The mains cord of a wheeled machine arrives along the floor and must turn up through the base plate. This part guides it, holds its gland and takes the knocks.

Datum: the rising cord's axis at the plate's underside, with y toward the side where the cord leaves.

- The plate is 12.7 mm thick and 73 mm above the floor. Its cord hole is 22 mm wide, centred at y = 4.
- It has M5 threads at x = ±18, y = −5 and y = 45.
- Cord: 11 mm thick, bent no tighter than 35 mm radius.
- Gland: M20 × 1.5, thread 7 mm long, hexagon 24 mm across flats. The plate runs on above it.
- Keep at least 35 mm free above the floor.
- Someone will roll the machine away while it is plugged in: 200 N along the cord.
- 100 are needed yearly.

A pull on the cord must not twist the gland, so the gland's thread lies level, in line with the cord. Its axis is 16 mm below the plate. The hexagon's corners reach 13.9 mm, which leaves 2 mm to the plate above.

The block is sawn from 6061 bar and milled to 50.8 × 66 × 31.75 mm, so it stays 41 mm off the floor. A pocket 22 mm wide, 46 mm long and 27 mm deep is open at the top. In it the cord begins its bend, which it finishes above the plate. In front of the pocket 14 mm of metal remains on the gland's axis, twice its thread length.

Four M5 cap screws go in from below, with their heads sunk 5.5 mm so that nothing scrapes them off. A 200 N pull makes only 200 × 0.016 = 3.2 N m on them. The lower edges are chamfered 2 mm.

The model, in FreeCAD:

```python
"""Cord block. Its top lies under the base plate; the gland's thread is in line with the cord, so that no pull turns it."""

import FreeCAD as App
import Part
from FreeCAD import Vector

CLEAR = {3: 3.4, 4: 4.5, 5: 5.5, 6: 6.6, 8: 9}  # clearance holes
GLAND_THREAD = 20
CORD_BLOCK_W, CORD_BLOCK_H, CORD_BLOCK_BACK, CORD_BLOCK_FRONT, CORD_BLOCK_CHAMFER = 50.8, 31.75, 13, 53, 2  # about the rising cord
CORD_WAY, CORD_WAY_AT, CORD_WAY_L, CORD_WAY_DEEP, CORD_DROP = 22, 4, 46, 27, 16  # the cord turns upward in a pocket of the block
CORD_BLOCK_SCREWS, CORD_BLOCK_SPOT, CORD_BLOCK_SINK = [(x, y) for x in (-18, 18) for y in (-5, 45)], 9.5, 5.5


def cord_pocket():
    r = CORD_WAY / 2
    back, front = CORD_WAY_AT, CORD_WAY_AT + CORD_WAY_L - CORD_WAY
    edges = [
        Part.LineSegment(Vector(r, back, 0), Vector(r, front, 0)).toShape(),
        Part.Arc(Vector(r, front, 0), Vector(0, front + r, 0), Vector(-r, front, 0)).toShape(),
        Part.LineSegment(Vector(-r, front, 0), Vector(-r, back, 0)).toShape(),
        Part.Arc(Vector(-r, back, 0), Vector(0, back - r, 0), Vector(r, back, 0)).toShape(),
    ]
    return Part.Face(Part.Wire(edges))


GLAND_SEAT = Vector(0, CORD_BLOCK_FRONT, -CORD_DROP)
GLAND_BORE_L = CORD_BLOCK_FRONT - CORD_WAY_AT - CORD_WAY_L + CORD_WAY

block = Part.makeBox(CORD_BLOCK_W, CORD_BLOCK_BACK + CORD_BLOCK_FRONT, CORD_BLOCK_H,
                     Vector(-CORD_BLOCK_W / 2, -CORD_BLOCK_BACK, -CORD_BLOCK_H))
bottom_edges = [e for e in block.Edges if abs(e.CenterOfMass.z + CORD_BLOCK_H) < 1e-4]
block = block.makeChamfer(CORD_BLOCK_CHAMFER, bottom_edges)
block = block.cut(cord_pocket().extrude(Vector(0, 0, -CORD_WAY_DEEP)))
block = block.cut(Part.makeCylinder(GLAND_THREAD / 2, GLAND_BORE_L, GLAND_SEAT, Vector(0, -1, 0)))  # M20 x 1.5
for x, y in CORD_BLOCK_SCREWS:
    at = Vector(x, y, -CORD_BLOCK_H)
    block = block.cut(Part.makeCylinder(CLEAR[5] / 2, CORD_BLOCK_H, at))
    block = block.cut(Part.makeCylinder(CORD_BLOCK_SPOT / 2, CORD_BLOCK_SINK, at))

result = block
Part.show(result)
```
